- What it does: on a folding drone, ties a rim stay, a landing leg and a small electronics deck to the link's tube.
- Datum: on the tube's axis, x along the tube, y toward the rim, z up.
- Tube: 25 mm outside, with two 3.1 mm holes in its top at x = -6 and 6.
- Stay: 14 mm tube along y at x = 0, starting at y = 15. It must come out for repairs.
- Leg: 12 mm tube, vertical at y = -8, top at z = -15. It stays in for good.
- Deck: flat plate 2 mm thick at z = 21, with 3.4 mm holes above the tube's two holes. One clamp in three carries no deck.
- Thin leads up to 3 mm pass below the tube at y = 9.5, z = -20.
- Along the tube, a board holder ends at x = -15 and a 30 mm round hinge socket begins at x = 12; the clamp may touch the socket.
- Worst load: 40 N along leg or stay. Dry indoor use.
- Quantity: 9 a year.

With only 27 mm between its neighbours, the clamp is 24 mm long and does several jobs at the same place. Sintered PA12 suits the crossing sockets and needs no mould.

The body is a 33 mm ring with a 25.3 mm bore, drawn shut by two M3 screws on the side away from the rim. A pad 14 mm wide rises to z = 21 for the deck. Its two holes take M3 inserts and go on down to the tube, so the deck's screws also enter the tube's wall. They fix the clamp's place and angle, and no separate locating screw is needed. Through the 2 mm deck they must be M3 x 12, which end at z = 11, just through the tube's 1 mm wall. A clamp without a deck still needs two screws in these holes, M3 x 10.

The stay slides 23 mm into a slit socket with one pinch screw, so it can be taken out. That screw's lug reaches alongside the hinge socket but starts 22 mm from the tube's axis, outside the socket's 15 mm radius. The leg's socket is closed and 19 mm deep, for glue. A 9 mm eye below holds the leads.

CAD program (CadQuery, mm):

```python
"""Tongue clamp. Holds a rim stay and a leg on the link's tube, with a pad for a deck; the deck's two screws go on into the tube's wall."""

import math
import cadquery as cq

TUBE_D = 25
SLIP = 0.3                                  # play of a printed bore on a tube
STAY_D, STAY_FOOT, STAY_SOCKET_D = 14, 15, 21
FORK_STAY = 115
CLAMP_D, CLAMP_LENGTH, CLAMP_SCREWS = 33, 24, (-6, 6)
PINCH_Y, PINCH_HALF, PINCH_EDGE, PINCH_SLIT, PINCH_NUT, PINCH_SEAT = 20, 6, 4.5, 2.4, 4.5, 7.4
STAY_PINCH_X, STAY_PINCH_Y, STAY_PINCH_LENGTH = 13, 32, 16
STAY_SOCKET, LEG_SOCKET = 38, 34
EYE_Y, EYE_Z, EYE_D, EYE_BORE, EYE_LENGTH = 9.5, -20, 13, 9, 5      # guides the leads that cross a hinge
LEG_D = 12
LEG_TOP = 15
LEG_SOCKET_D = 18
LEG_Y = -8
M3_CLEAR = 3.4
M3_NUT = 5.7
INSERT_D, INSERT_LENGTH = 4, 5
LEAD_IN = 0.4
DECK_Z = 21
DECK_PAD = 14


def mouth(at, way, d, size=LEAD_IN):
    """A lead-in chamfer on a bore that starts at a point."""
    return cq.Workplane(obj=cq.Solid.makeCone(d / 2 + size, d / 2, size, cq.Vector(*at), cq.Vector(*way)))


def pinch(length, screws, middle=0, d=TUBE_D, reach=PINCH_Y):
    """Lug, and its slit, screw holes and nut pockets, on the -y side of a printed clamp for a tube of diameter d."""
    edge = reach + PINCH_EDGE
    points = [(x, -reach) for x in screws]
    lug = (
        cq.Workplane("XY")
        .box(length, edge - d / 2 - 1, 2 * PINCH_HALF, centered=(True, False, True))
        .translate((middle, -edge, 0))
    )
    base = cq.Workplane("XY", origin=(0, 0, -PINCH_HALF)).pushPoints(points)
    holes = base.circle(M3_CLEAR / 2).extrude(2 * PINCH_HALF, combine=False)
    seats = (
        cq.Workplane("XY", origin=(0, 0, -PINCH_HALF))
        .pushPoints(points)
        .circle(PINCH_SEAT / 2)
        .extrude(-2 * PINCH_HALF)
    )
    nuts = (
        cq.Workplane("XY", origin=(0, 0, PINCH_NUT))
        .pushPoints(points)
        .polygon(6, 2 * M3_NUT / math.sqrt(3))
        .extrude(2 * PINCH_HALF)
    )
    gaps = (
        cq.Workplane("XY")
        .box(length, edge, PINCH_SLIT, centered=(True, False, True))
        .translate((middle, -edge, 0))
        .union(holes)
        .union(seats)
        .union(nuts)
    )
    return lug, gaps


def stay_pinch(part):
    """Puts a part of a pinch on the stay's socket, whose lug points along +x."""
    return part.rotate((0, 0, 0), (0, 0, 1), 90).translate((0, STAY_PINCH_Y, 0))


tube_lug, tube_gaps = pinch(CLAMP_LENGTH, CLAMP_SCREWS)
stay_lug, stay_gaps = (
    stay_pinch(part)
    for part in pinch(
        STAY_PINCH_LENGTH, [0], STAY_SOCKET - STAY_PINCH_LENGTH / 2 - STAY_PINCH_Y, STAY_D, STAY_PINCH_X
    )
)

# deck pad, clamp, sockets for the stay and the leg, eye and lugs
clamp = (
    cq.Workplane("XY")
    .box(CLAMP_LENGTH, DECK_PAD, DECK_Z, centered=(True, True, False))
    .union(cq.Workplane("YZ").circle(CLAMP_D / 2).extrude(CLAMP_LENGTH / 2, both=True))
    .union(cq.Workplane("XZ").circle(STAY_SOCKET_D / 2).extrude(-STAY_SOCKET))
    .union(
        cq.Workplane("XY", origin=(0, LEG_Y, -LEG_TOP / 2))
        .circle(LEG_SOCKET_D / 2)
        .extrude(-(LEG_SOCKET - LEG_TOP / 2))
    )
    .union(cq.Workplane("YZ", origin=(0, EYE_Y, EYE_Z)).circle(EYE_D / 2).extrude(EYE_LENGTH / 2, both=True))
    .union(tube_lug)
    .union(stay_lug)
)

# eye, slits and pinch screws
clamp = (
    clamp
    .cut(cq.Workplane("YZ", origin=(0, EYE_Y, EYE_Z)).circle(EYE_BORE / 2).extrude(EYE_LENGTH / 2, both=True))
    .cut(tube_gaps)
    .cut(stay_gaps)
)

# bores for the link tube, the stay and the leg, with their lead-ins
clamp = (
    clamp
    .cut(cq.Workplane("YZ").circle((TUBE_D + SLIP) / 2).extrude(CLAMP_LENGTH / 2, both=True))
    .cut(mouth((-CLAMP_LENGTH / 2, 0, 0), (1, 0, 0), TUBE_D + SLIP))
    .cut(mouth((CLAMP_LENGTH / 2, 0, 0), (-1, 0, 0), TUBE_D + SLIP))
    .cut(cq.Workplane("XZ", origin=(0, STAY_FOOT, 0)).circle((STAY_D + SLIP) / 2).extrude(-FORK_STAY))
    .cut(mouth((0, STAY_SOCKET, 0), (0, -1, 0), STAY_D + SLIP))
    .cut(cq.Workplane("XY", origin=(0, LEG_Y, -LEG_TOP)).circle((LEG_D + SLIP) / 2).extrude(-LEG_SOCKET))
    .cut(mouth((0, LEG_Y, -LEG_SOCKET), (0, 0, 1), LEG_D + SLIP))
)

# deck screws, with inserts at the top
clamp = (
    clamp
    .copyWorkplane(cq.Workplane("XY", origin=(0, 0, DECK_Z)))
    .pushPoints([(x, 0) for x in CLAMP_SCREWS])
    .cboreHole(M3_CLEAR, INSERT_D, INSERT_LENGTH + 1, DECK_Z)
)

result = clamp
```
